We need the bottom of a benchtop oven's cabinet, 1,040 mm wide and 520 deep, 2,000 a year. Measure from its lower left front corner: x right, y back, z up.

- The side walls stand on it at z 78, on flanges turned 20 mm inward. The oven's mouth also starts at z 78.
- Feet: M8 screws at x 125 and 915, y 45 and 475. Their weld nuts sit in two steel channels, 40 wide, 20 high and 2 thick, which are welded onto the floor from y 5 to 515 and carry the load from its front and back edges to the feet.
- Front: M5 hinge screws at x 948 and 980, z 11.5; M3 nuts for the door seal's ring at x 420 and 820, z 72.5; 4.2 mm screws for a tall plastic fascia at x 80 and 180, z 45. The fascia grows up and down.
- Back: M4 cover nuts at x 110, 520 and 930, z 70. At z 45, an M16 cord gland at x 45 and M16 fuse holders at x 85, 125 and 165, which must not turn.

The loaded oven weighs 131 kg, most of it standing on this floor. Indoor use.

The load has to cross 790 mm between the feet, so the floor needs deep edges. I fold the front and back up to the full 78 mm and let them work as beams. With half of 1,285 N at the middle of each, the moment is 127 Nm. At the rear face's screw hole at x 520 that gives about 130 MPa, before counting the floor.

The material is 1.2 mm DC01, laser cut, folded and powder coated with the welded cabinet. The ends are rolled to a 20 mm radius and carry 20 mm flanges, on which the side walls are spot welded.

All holes are cut in the flat blank. The foot holes are 9 mm. The fascia's are upright slots, 9 x 5.2, so that the plastic can grow. The three fuse holes have a 3 mm keyway; the gland's hole is plain. Nut holes are 5.4 mm for M4 and 4.2 mm for M3 clinch nuts.

The model, in FreeCAD:

```python
"""Base."""

import FreeCAD as App
import Part
from FreeCAD import Vector

STEEL = 1.2
BEND, SEAM = 2 * STEEL, STEEL + 0.1  # outside radius of the cabinet's bends; where a wall ends at a welded corner
CLINCH = 5.4
FINE_CLINCH = 4.2
WIDTH, DEPTH, HEIGHT, CORNER, RAIL = 1040, 520, 750, 20, 78
MID_X, MID_Z = 620, HEIGHT / 2  # middle of mouth and door
SEAM_LAP = 20
FOOT_X = (125, WIDTH - 125)
FOOT_Y = (45, DEPTH - 45)
COVER_SCREWS = [(x, z) for x in (110, 520, 930) for z in (RAIL - 8, HEIGHT - RAIL + 8)] + [
    (x, MID_Z + z) for x in (14, WIDTH - 14) for z in (-220, 0, 220)]
ENTRY_X, ENTRY_Z = (45, 85, 125, 165), 45  # gland and three fuses
FASCIA_X = 28
FASCIA_BOSSES = [(x, y) for x in (52, 152) for y in (-330, 0, 330)]
SEAL_W = 690
SEAL_H = 618
RING_SCREWS = [(x, 6.5 - SEAL_H / 2) for x in (-200, 200)] + [
    (s * (SEAL_W / 2 - 6.5), z) for z in (-170, 170) for s in (-1, 1)]  # under the gasket; the top is free to rise
DOOR_Y = -63
PIVOT = (385, 22)
HINGE_Z = (11.5, 739.5)
HINGE_AT, HINGE_SCREWS = (MID_X + PIVOT[0], DOOR_Y + PIVOT[1]), (-57, -25)
HINGE_HOLES = [(HINGE_AT[0] + x, z) for z in HINGE_Z for x in HINGE_SCREWS]

X, Y, Z = Vector(1, 0, 0), Vector(0, 1, 0), Vector(0, 0, 1)


def on_base(points, by=(0, 0)):
    """The cabinet's hole places, shifted, that fall within the height of the base."""
    return [(by[0] + u, by[1] + v) for u, v in points if by[1] + v < RAIL]


def block(x, y, z, at):
    return Part.makeBox(x, y, z, Vector(*at))


def rounded(shape, along, z, radius):
    """The shape with its edges along an axis at height z filleted."""
    edges = [
        e for e in shape.Edges
        if abs(e.tangentAt(e.FirstParameter).dot(along)) > 0.999 and abs(e.CenterOfMass.z - z) < 1e-4
    ]
    return shape.makeFillet(radius, edges)


def trough():
    """The base without its holes: rolled ends with a flange for the side walls, folded front and back."""
    length = DEPTH - 2 * SEAM
    rolled = block(WIDTH, length, RAIL, (0, SEAM, 0))
    rolled = rounded(rolled, Y, 0, CORNER)
    rolled = rounded(rolled, Y, RAIL, BEND)
    inside = block(WIDTH - 2 * STEEL, length, RAIL - 2 * STEEL, (STEEL, SEAM, STEEL))
    inside = rounded(inside, Y, STEEL, CORNER - STEEL)
    inside = rounded(inside, Y, RAIL - STEEL, STEEL)
    mouth = block(WIDTH - 2 * SEAM_LAP, DEPTH, RAIL / 2, (SEAM_LAP, 0, RAIL / 2))
    rolled = rolled.cut(inside).cut(mouth)

    # bend reliefs
    for y in (0, DEPTH):
        rolled = rolled.cut(block(WIDTH - 2 * CORNER - 1, 2 * BEND, STEEL, (CORNER + 0.5, y - BEND, 0)))

    start = CORNER + 2
    folded = rounded(block(WIDTH - 2 * start, DEPTH, RAIL, (start, 0, 0)), X, 0, BEND)
    folded = folded.cut(
        rounded(block(WIDTH - 2 * start, DEPTH - 2 * STEEL, RAIL, (start, STEEL, STEEL)), X, STEEL, STEEL)
    )

    face = rounded(block(WIDTH, STEEL, RAIL, (0, 0, 0)), Y, 0, CORNER)
    face = face.cut(block(WIDTH, STEEL, BEND, (0, 0, 0)))
    return rolled.fuse([folded, face, face.translated(Vector(0, DEPTH - STEEL, 0))]).removeSplitter()


def front_holes(points, diameter):
    return [Part.makeCylinder(diameter / 2, STEEL, Vector(x, 0, z), Y) for x, z in points]


def back_holes(points, diameter):
    return [Part.makeCylinder(diameter / 2, STEEL, Vector(x, DEPTH, z), -Y) for x, z in points]


def front_slot(x, z, length, width):
    """An upright slot through the front."""
    r = width / 2
    top, bottom = z + length / 2 - r, z - length / 2 + r
    a, b = Vector(x - r, 0, top), Vector(x + r, 0, top)
    c, d = Vector(x + r, 0, bottom), Vector(x - r, 0, bottom)
    outline = [
        Part.Arc(a, Vector(x, 0, top + r), b),
        Part.LineSegment(b, c),
        Part.Arc(c, Vector(x, 0, bottom - r), d),
        Part.LineSegment(d, a),
    ]
    return Part.Face(Part.Wire([g.toShape() for g in outline])).extrude(Y * STEEL)


# nuts for the door seal's ring
holes = front_holes(on_base(RING_SCREWS, (MID_X, MID_Z)), FINE_CLINCH)
# the fascia is placed by its middle and grows toward its ends
holes += [front_slot(x, z, 9, 5.2) for x, z in on_base(FASCIA_BOSSES, (FASCIA_X, MID_Z))]
holes += front_holes(on_base(HINGE_HOLES), 5.5)
holes += back_holes(on_base(COVER_SCREWS), CLINCH)
holes += [Part.makeCylinder(9 / 2, STEEL, Vector(x, y, 0), Z) for x in FOOT_X for y in FOOT_Y]
holes += back_holes([(x, ENTRY_Z) for x in ENTRY_X], 16.5)
# keyways for the fuse holders
keyways = [block(3, STEEL, 9.7, (x - 3 / 2, DEPTH - STEEL, ENTRY_Z - 9.7)) for x in ENTRY_X[1:]]

result = trough().cut(holes).cut(keyways).removeSplitter()
Part.show(result)
```
